- Fills the hollow in the side of a robot's forearm and gives it a smooth flank for hands and cables to slide past.
- Datum: centre of the hollow; x along the link toward the wrist, y up, z across the arm from its middle. This is the left side, where outward is -z.
- Hollow: in a bent sheet plate, 40 mm high. Floor at z = -17.5 and 64 long; 45° slopes up to the plate's outer face at z = -32.5, where it is 94 long. Bends have a 3 mm radius at the floor.
- Two 3 mm tapping screws come through the floor from inside, at x = ±20, y = 0.
- A cover's skirt, 1.5 thick, hangs over the outside from the top. Its lower edge is at y = 10.5 up to x = -4, slopes down to x = 14, and is at y = -6.5 from there on. The corner between skirt and cover top is bevelled at 45°, on the inside from y = 17 at the skirt to y = 20 under the top.
- Only knocks load it. Indoors; 300 a year.

This piece carries nothing, so it should weigh little. It is printed in PLA, which is stiff and holds its shape in a classroom.

The outside follows the hollow at 92 mm long, with 0.4 mm eased off at the slopes and corner radii of 4 mm, so it seats on the floor and not in the bends. From the floor side, two pockets 58 × 14 mm and 11 mm deep take out about a quarter of the bulk. Their roofs are gabled at 45°, which lets them print without supports. The 6 mm rib between them takes the two screws.

A recess 1.65 mm deep receives the skirt, with 0.3 mm below its edge, which is 0.2 mm square to the slope. The 0.15 mm left behind the skirt is small enough for the filler to back it when something knocks it. The lower outside edge is bevelled by 4.5 mm, and a raised field of 49 × 13 mm marks the open part of the flank.

The model, in CadQuery:

```python
"""Forearm filler left."""

import math
import cadquery as cq

LEFT = -1
PILOT_D = 2.4
PRINT_PLAY = 0.3  # beside and between printed pieces
SHEET_T, BEND_R, INSIDE, WAIST, WAIST_L, BAR_H = 3.04, 3.04, 29.5, 14.5, 67, 40  # 3.04 is the stock gauge nearest to 3
OUTSIDE = INSIDE + SHEET_T
COVER_L = 92
SKIRT_T = 1.5
COVER_EDGE = 4.5
COVER_SCREW = 20
SKIRT_PLAY = 0.15  # the filler backs the skirt against a knock; the skirt springs by what the prints stray
SKIRT = [(-46, 10.5), (-4, 10.5), (14, -6.5), (46, -6.5)]
FILLER_POCKET = (58, 14, 11)  # long, wide, deep


def pocket_plan(side):
    """The hollow outside a plate's waist, as far as filler and cover fill it."""
    half, floor = COVER_L / 2, WAIST + SHEET_T
    low = WAIST_L / 2 - SHEET_T * math.tan(math.radians(22.5)) - 0.4
    corners = [(-half, OUTSIDE), (-half, floor + half - low), (-low, floor), (low, floor), (half, floor + half - low), (half, OUTSIDE)]
    return [(x, side * z) for x, z in corners]


def along(corners, length):
    """Extrudes a polygon in (y, z) by length to both sides."""
    return cq.Workplane("YZ").polyline(corners).close().extrude(length, both=True)


side = LEFT
outer, half, floor, (long, wide, deep) = side * OUTSIDE, BAR_H / 2, WAIST + SHEET_T, FILLER_POCKET
gable = [(-wide / 2, 0), (wide / 2, 0), (wide / 2, deep - wide / 2), (0, deep), (-wide / 2, deep - wide / 2)]

filler = (
    cq.Workplane("XZ")
    .polyline(pocket_plan(side))
    .close()
    .extrude(half, both=True)
    .edges("|Y")
    .edges(">Z")
    .fillet(BEND_R + 1)
)
filler = filler.cut(along([(-half, outer), (COVER_EDGE - half, outer), (-half, outer - side * COVER_EDGE)], COVER_L))

inside, edge = outer - side * (SKIRT_T + SKIRT_PLAY), COVER_EDGE - SKIRT_T
skirt = (
    cq.Workplane("XY", origin=(0, 0, outer))
    .polyline([(x, y - PRINT_PLAY) for x, y in SKIRT] + [(COVER_L / 2, BAR_H), (-COVER_L / 2, BAR_H)])
    .close()
    .extrude(inside - outer)
    .edges("|Z and (not <X) and (not >X)")
    .fillet(5)
)
filler = filler.cut(skirt)  # the cover's skirt lies in here
filler = filler.cut(along([(half, inside), (half - edge, inside), (half, inside - side * edge)], COVER_L))

for x, y in (SKIRT[0], SKIRT[-1]):  # no feather edge under the skirt
    filler = filler.cut(
        cq.Workplane("XY")
        .box(2 * 2.5, BAR_H, OUTSIDE, centered=(True, False, False))
        .translate((x, y - PRINT_PLAY, outer))
    )

relief = cq.Workplane("XY", origin=(0, 0, outer)).center(-20, -2.5).slot2D(49, 13).extrude(side * 0.5)
filler = filler.union(relief)

for middle in (half / 2, -half / 2):  # gabled, to print without supports
    filler = filler.cut(along([(middle + y, side * (floor + z)) for y, z in gable], long / 2))

screws = (
    cq.Workplane("XY", origin=(0, 0, side * floor))
    .pushPoints([(-COVER_SCREW, 0), (COVER_SCREW, 0)])
    .circle(PILOT_D / 2)
    .extrude(side * 10)
)
result = filler.cut(screws)
```
